On a demolition arm's slew table, two upright plates carry the first boom and the foot of its cylinder; this is the one on the pin heads' side. Measure forward from the slew axis and up from the carrier's deck. The steel table's top is at 80 mm and runs 240 mm each way along the plate's line, but its 170 mm hole about the slew axis opens under the plate: below the inner face there is no table from -55 to 55. Two fixed 35 mm pins enter from outside, at (120, 222) for the boom and (-128, 313) for the cylinder. The plate's inner face lies 65 mm from the arm's middle plane. When the work forces the arm, each pin loads this plate with up to 46 kN, pushing or pulling. Two 7 mm electric leads must pass through it near (14, 186) and (32, 184). It works in dust and rubble; 150 are needed a year.

The plate has to tie two opposed pin loads down to a steel table, so it is S355, which welds to the table readily. Laser cutting gives the outline and window in one pass.

At 20 mm thick, the pin bears on it with 46,000 / (35 × 20) = 66 MPa. Rounds of 46 mm radius about both pins leave 57 mm of metal across each eye, or 40 MPa. The foot is 342 mm long, from -190 to 152, which spreads the pins' couple along the weld. The outer weld runs the whole length; the table's hole splits the inner one into 135 mm at the rear and 97 mm in front. The gap is near the middle of the foot, where a weld carries little of the couple.

A slot 76 wide and 100 high lets the leads through, and leaves a front leg about 74 mm wide under the boom's pin. The edges get a 0.5 mm chamfer, since hands and leads touch them. Both pin holes are bored in line with the opposite plate after welding, with a 1 mm lead-in on the side where the pins enter.

The part in FreeCAD (millimetres):

```python
"""Near lug, lying flat: x is forward and y is up, from the slew axis and the deck; z = 0 is its inner face."""

import math
import FreeCAD as App
import Part
from FreeCAD import Vector

SHOULDER = (120, 222)  # pin of the first boom
REAR_FOOT = (-128, 313)  # first cylinder, on the table's lugs
PIN_D = 35
LEAD_IN = 1
EDGE_BREAK = 0.5  # chamfer on cut edges that a hand meets, where the piece is not tumbled
TABLE_TOP = 80
LUG_T, LUG_R, LUG_FRONT, LUG_REAR = 20, 46, 152, -190
LUG_WINDOW, LUG_WINDOW_SIZE = (25, 146), (76, 100)


def turned(point, angle):
    return App.Rotation(Vector(0, 0, 1), angle).multVec(Vector(*point))


def heading(a, b):
    return math.degrees(math.atan2(b.y - a.y, b.x - a.x))


def lobe(centre, radius):
    """A round of an outline about a centre; a negative radius is a hollow."""
    return Vector(*centre), radius, 0


def corner(x, y, radius=0):
    return Vector(x, y, 0), 0, radius


def outline(*nodes):
    """A flat face: straight edges run anticlockwise from each lobe or rounded corner to the next."""
    ways = []
    for (a, first, _), (b, second, _) in zip(nodes, nodes[1:] + nodes[:1]):
        ways.append(heading(a, b) - math.degrees(math.asin((second - first) / (b - a).Length)))
    ends = []
    for (centre, radius, rounding), coming, going in zip(nodes, ways[-1:] + ways, ways):
        turn = (going - coming + 180) % 360 - 180
        back = rounding * math.tan(math.radians(abs(turn)) / 2)
        start = centre + turned((radius, 0, 0), coming - 90) - turned((back, 0, 0), coming)
        end = centre + turned((radius, 0, 0), going - 90) + turned((back, 0, 0), going)
        ends.append((start, end, turn))
    edges = []
    for (start, end, turn), following in zip(ends, ends[1:] + ends[:1]):
        if (end - start).Length > 1e-6:
            bulge = turned(end - start, -90) * (math.tan(math.radians(turn) / 4) / 2)
            edges.append(Part.Arc(start, (start + end) * 0.5 + bulge, end).toShape())
        edges.append(Part.LineSegment(end, following[0]).toShape())
    return Part.Face(Part.Wire(edges))


def slot(centre, size):
    """An upright slot with round ends, by its overall width and height."""
    x, y = centre
    r, top = size[0] / 2, size[1] / 2
    s = top - r
    a, b = Vector(x + r, y - s, 0), Vector(x + r, y + s, 0)
    c, d = Vector(x - r, y + s, 0), Vector(x - r, y - s, 0)
    return Part.Face(Part.Wire([
        Part.LineSegment(a, b).toShape(),
        Part.Arc(b, Vector(x, y + top, 0), c).toShape(),
        Part.LineSegment(c, d).toShape(),
        Part.Arc(d, Vector(x, y - top, 0), a).toShape(),
    ]))


def fork_plate(shape, thickness, pins, edge=EDGE_BREAK):
    """One plate of a fork: line-bored for its pins, which enter at the top."""
    plate = shape.extrude(Vector(0, 0, thickness))
    plate = plate.makeChamfer(edge, [e for e in plate.Edges if e.BoundBox.ZLength < 0.1])
    for x, y in pins:
        plate = plate.cut(Part.makeCylinder(PIN_D / 2, thickness + 2, Vector(x, y, -1)))
        plate = plate.cut(Part.makeCone(PIN_D / 2, PIN_D / 2 + LEAD_IN, LEAD_IN, Vector(x, y, thickness - LEAD_IN)))
    return plate


LUG_PINS = [SHOULDER, REAR_FOOT]

shape = outline(corner(LUG_REAR, TABLE_TOP), corner(LUG_FRONT, TABLE_TOP), corner(LUG_FRONT, TABLE_TOP + 6), corner(136, 108, 30), corner(138, 168, 60), lobe(SHOULDER, LUG_R),
                corner(0, 308, 150), lobe(REAR_FOOT, LUG_R))
pierced = shape.cut(slot(LUG_WINDOW, LUG_WINDOW_SIZE)).Faces[0]

result = fork_plate(pierced, LUG_T, LUG_PINS)
Part.show(result)
```
